A driven carriage needs a firm stop at each end of its guides, cushioned by a rubber buffer. Datum: top of the cross rail below, on its centre line; y toward the carriage, z up.

- The cross rail is 30 wide, with a slot for M6 nuts along x at y = 0.
- The carriage meets the stop with a flat face from z = 28 to 47, covering x = −6.8 to 44.
- Buffer: 15 diameter, 15 long, with an M4 stud 10 long. First contact at y = 40; after about 4 mm of give, metal must take the load.
- A guide rail runs alongside from x = 19.5.
- The carriage plate passes over at z = 47.
- The carriage weighs 25 kg and arrives at up to 120 mm/s. A stalled drive pushes with 1070 N.

Two per machine, 20 a year.

The arriving carriage brings only 0.5 × 25 × 0.12² = 0.18 J, and the turning screw and rotor about 0.3 J. The stalled drive's 1070 N is what sizes the block.

It is sawn from 6061-T6 bar, 31.75 × 50.8 × 45 mm, which clears the guide rail by 3.6 mm and the plate above by 2 mm. The buffer sits in a well 21 mm wide and 10.8 mm deep, with its axis at z = 34. Its end stands 4.2 mm proud of the front face, so that the carriage lands on metal after that. By then the 12 mm of rubber between the buffer's two 1.5 mm plates is squeezed to 7.8 mm and swells to 15 × √(12 / 7.8) = 18.6 mm on average, and to about 20 mm at its middle. It would fill a round 18 mm well after 3.7 mm and jam there before metal takes the load. A round 21 mm well would leave a skin of only 0.5 mm above it, so the well is open to the top at its full width. That leaves side walls of 5.4 mm. The carriage's face begins at x = −6.8, so it lands only on the wall beside the guide rail, from z = 28 to 45: 1070 / (5.4 × 17) = 12 MPa, which 6061-T6 bears easily.

Two M6 screws stand side by side on the rail's slot, at x = ±7.5. If the push acts at the very top, the block tips about its rear edge, 15 mm behind them: 1070 × 45 / 15 / 2 = 1.6 kN per screw. Landing on one wall, 13 mm off centre, also twists the block with 1070 × 0.013 = 14 N m. Even without friction, that puts at most 1070 / 2 + 14 / 0.015 = 1.5 kN across a screw, which an M6 bears. They are counterbored 27 mm deep from above, leaving 18 mm of grip. The M4 hole for the buffer ends short of them.

The part in CadQuery (millimetres):

```python
"""Stop block. Its screws stand on the x axis; the buffer's well opens toward +y and to the top."""

import cadquery as cq

SIDES = (-1, 1)
TAP_DRILL = {3: 2.5, 4: 3.3, 5: 4.2, 6: 5, 8: 6.8, 12: 10.2}
CLEAR = {3: 3.4, 4: 4.5, 5: 5.5, 6: 6.6, 8: 9}
COUNTERBORE = {4: 8, 6: 11}
DRILL_PAST = 3  # a blind hole goes this far past its thread
GRID = 30
STOP_W = 31.75
STOP_L = 50.8
STOP_H = 45
STOP_GRIP = 18
STOP_SCREW = 7.5
STOP_FACE = STOP_L - GRID / 2
BUFFER_SEAT = 25
BUFFER_WELL = 21  # the squeezed rubber swells to about 20
BUFFER_Z = 34
BUFFER_THREAD = 12


def tapped(plane, size, depth):
    """A blind tapped hole, with its tap drill's run-out, to cut along the plane's normal."""
    thread = cq.Workplane(plane).circle(size / 2).extrude(depth)
    drill = cq.Workplane(plane).circle(TAP_DRILL[size] / 2).extrude(depth + DRILL_PAST)
    return thread.union(drill)


block = (
    cq.Workplane("XY", origin=(0, STOP_FACE - STOP_L / 2, 0))
    .box(STOP_W, STOP_L, STOP_H, centered=(True, True, False))
    .faces(">Z")
    .workplane(origin=(0, 0, STOP_H))
    .pushPoints([(x * STOP_SCREW, 0) for x in SIDES])
    .cboreHole(CLEAR[6], COUNTERBORE[6], STOP_H - STOP_GRIP)
)

well = (
    cq.Workplane("XZ", origin=(0, STOP_FACE, 0))
    .center(0, STOP_H)  # the slot's upper half lies above the block, so the well is open there
    .slot2D(2 * (STOP_H - BUFFER_Z) + BUFFER_WELL, BUFFER_WELL, 90)
    .extrude(STOP_FACE - BUFFER_SEAT)
)
seat = cq.Plane.named("XZ", origin=(0, BUFFER_SEAT, BUFFER_Z))

result = block.cut(well).cut(tapped(seat, 4, BUFFER_THREAD))
```
